In our three-phase motor, 105 enamelled wires of 0.5 mm lie in each slot of the stator core. This part keeps them off the steel.

The slot is 60 mm long. Measured from the motor's axis, it is 4.4 mm wide at radius 30.2 and widens to a round bottom of 3.2 mm radius, centred at radius 38. Its 2.2 mm mouth faces the bore, and the wires are drawn in through it once your part is in place. A separate wedge then closes the mouth. It slides in endways inside your part, reaches out to radius 33.3, and must overlap your part by 3 mm on both sides.

The end turns begin 3 mm beyond each end of the core. Wire to core sees 231 V, or 327 V at the peak. Expect up to about 130 °C, and varnish over everything. Copper needs the slot's 58 mm², so take little of it. There are 24 slots a motor: 1.2 million pieces a year.

The wires must be insulated from the slot's sides and bottom, but the mouth has to stay open for drawing them in. That makes the part an open trough: a strip of polyester film, about 25 by 66 mm, cut and folded hot over a former.

The film is 0.25 mm thick. At 327 V it sees 327 / 0.25 = 1.3 kV/mm, and polyester film withstands tens of kV/mm. It takes about 25 × 0.25 = 6.3 mm² of the slot's 58. Double the thickness would take about as much again from the wire.

The legs follow the slot's flare and end at radius 30.3, just under the lips beside the mouth, which keep the liner in. From there to radius 33.3 is the 3 mm overlap that the wedge needs.

At 66 mm it stands 3 mm out of the core at each end, so the wires are still on film where they turn away, clear of the core's sharp edge.

The model, in build123d:

```python
"""Slot liner."""

from math import cos, radians, sin, tan
from build123d import *

CORE_L = 60
SLOTS = 24
SLOT_TOP = 30.2
SLOT_CENTRE = 38
SLOT_R = 3.2
FILM_T = 0.25
CUFF = 3
SLOT_FLARE = 180 / SLOTS
LINER_TOP = SLOT_TOP + 0.1


def slot(inset=0, top=SLOT_TOP, corner=0):
    """The section of the stator slot on +X, less an inset at its sides and bottom; its two top corners may be rounded."""
    r, flare = SLOT_R - inset, radians(SLOT_FLARE)
    x, y = SLOT_CENTRE - r * sin(flare), r * cos(flare)
    half = y - (x - top) * tan(flare)
    with BuildSketch() as section:
        with BuildLine():
            Polyline((x, y), (top, half), (top, -half), (x, -y))
            ThreePointArc((x, -y), (SLOT_CENTRE + r, 0), (x, y))
        make_face()
        if corner:
            fillet(section.vertices().group_by(Axis.X)[0], corner)
    return section.sketch


with BuildPart() as liner:
    with BuildSketch():
        add(slot(top=LINER_TOP))
        add(slot(FILM_T, SLOT_TOP), mode=Mode.SUBTRACT)
    extrude(amount=CORE_L / 2 + CUFF, both=True)

result = liner.part
```
